Three lead-screw slides in an instrument find their home when something on the slide enters a light barrier. That something is needed 600 times a year.
- Datum: the screw's axis at the slide's middle; x sideways, y toward the guide rail, z along the travel.
- The slide's side face lies at x 12, from y -11 to 8 and z -12 to 12, with M3 threads at y 1.5, z ±9.
- The barrier's slot is 5.6 mm wide about x 25. It opens at y 9 and ends at y 18.5; its arms reach from x 19 to 31.
- The slide travels up to 60 mm at 30 mm/s, past the barrier without touching it.
- On one slide a fixed tray lies across the way at z 8.5, from x 23 outward, when the slide is home.
- It must block infrared light and keep its shape when brushed by a hand.

The flag has to reach from the slide's side round the barrier's inner arm and into the slot. A strip of 1 mm stainless with two bends does that: it is cut by laser, needs no tool and no coating, and blocks the light.

The foot lies on the slide, 24 mm long for the two screws at z ±9. From there an arm runs out at y 6 to 7, 2 mm in front of the barrier's tips, and the blade turns in to y 16. So it overlaps the fork by 7 mm and stays 2.5 mm off its bottom. In the slot, the 1 mm blade at x 25 has 2.3 mm on each side, more than the bends will stray.

Arm and blade are only 10 mm wide along the travel. They end at z 5, 3.5 mm under the tray; at the foot's full 24 mm they would hit it. The foot itself ends at x 13 and passes beside the tray.

The part in CadQuery (millimetres):

```python
"""Home flag. As it sits on a slide's +x side. Its arm and blade are narrow, so that they pass under the fixed tray that lies across the way on one slide."""

import cadquery as cq

CLEAR = {2.5: 2.9, 3: 3.4, 4: 4.5, 5: 5.5}
THIN_T = 1
BARRIER_SLOT = 11
LIFT_W = 28
BLADE_W = 10
SLIDE_L = 24
FLAG_SCREWS = [(1.5, -9), (1.5, 9)]

blade = LIFT_W / 2 + BARRIER_SLOT - THIN_T / 2

# The section of a bent sheet, with an inner radius of one thickness.
folded = (
    cq.Workplane("XY")
    .moveTo(12, -3)
    .lineTo(12, 7 - 2 * THIN_T)
    .tangentArcPoint((12 + 2 * THIN_T, 7), relative=False)
    .lineTo(blade - THIN_T, 7)
    .tangentArcPoint((blade, 7 + THIN_T), relative=False)
    .lineTo(blade, 16)
    .lineTo(blade + THIN_T, 16)
    .lineTo(blade + THIN_T, 7 + THIN_T)
    .tangentArcPoint((blade - THIN_T, 7 - THIN_T), relative=False)
    .lineTo(12 + 2 * THIN_T, 7 - THIN_T)
    .tangentArcPoint((12 + THIN_T, 7 - 2 * THIN_T), relative=False)
    .lineTo(12 + THIN_T, -3)
    .close()
    .extrude(BLADE_W / 2, both=True)
)

plate = (
    cq.Workplane("YZ", origin=(12, 0, 0))
    .center((4.5 - 3) / 2, 0)
    .rect(4.5 + 3, SLIDE_L)
    .extrude(THIN_T)
    .edges("|X")
    .fillet(1)
)

holes = (
    cq.Workplane("YZ", origin=(12, 0, 0))
    .pushPoints(FLAG_SCREWS)
    .circle(CLEAR[3] / 2)
    .extrude(THIN_T)
)

result = folded.union(plate).cut(holes)
```
